Something has to bind the two halves of a transformer's ferrite core, top to bottom, so that their ground faces stay together in handling and service.

Take the board's face as z 0 and the core's centre as x 0, y 0. The ferrite spans x ±11, y ±16 and z 0.5 to 21.1, with edges broken by 0.3 mm. A folded insulating film adds 0.1 mm under part of the core, and its edge must be held down. Plastic ribs stand from x ±11.3 outward. The part must not touch the board. Height may reach z 24. The core can reach 125 °C. We make 300,000 transformers a year.

Only 0.4 mm is left between the folded film and the board, and 0.3 mm between the core and the ribs. Adhesive polyester tape goes through there easily and adds little. Wound to a build of 0.1 mm, it leaves 0.3 mm over the board and raises the top to z 21.2.

The loop runs over the top, down both ends and across the underside, so its tension pulls the halves together across their joint. I make it 22 mm wide, the full width of the core. It then covers the film's fold right to its edge and stays inside the ribs.

The core's broken edges give the tape a small radius to turn on, 0.3 mm inside, instead of a sharp corner that could cut it.

CAD program (OpenSCAD, mm):

```openscad
// Core wrap. Round both halves, and over the fold of the insulating film.
// The origin is the middle of the loop, 10.75 above the board's face.

$fn = 96;

CORE_LENGTH = 32;
CORE_DEPTH = 22;
HALF_HEIGHT = 10.3;
CORE_EDGE = 0.3;
TAPE = 0.1;

height = 2 * HALF_HEIGHT + TAPE;

module rounded_rectangle(length, width, r) {
    offset(r = r)
        square([length - 2 * r, width - 2 * r], center = true);
}

module wrap() {
    rotate([90, 0, 90])
        linear_extrude(height = CORE_DEPTH, center = true)
            difference() {
                rounded_rectangle(CORE_LENGTH + 2 * TAPE, height + 2 * TAPE, CORE_EDGE + TAPE);
                rounded_rectangle(CORE_LENGTH, height, CORE_EDGE);
            }
}

wrap();
```
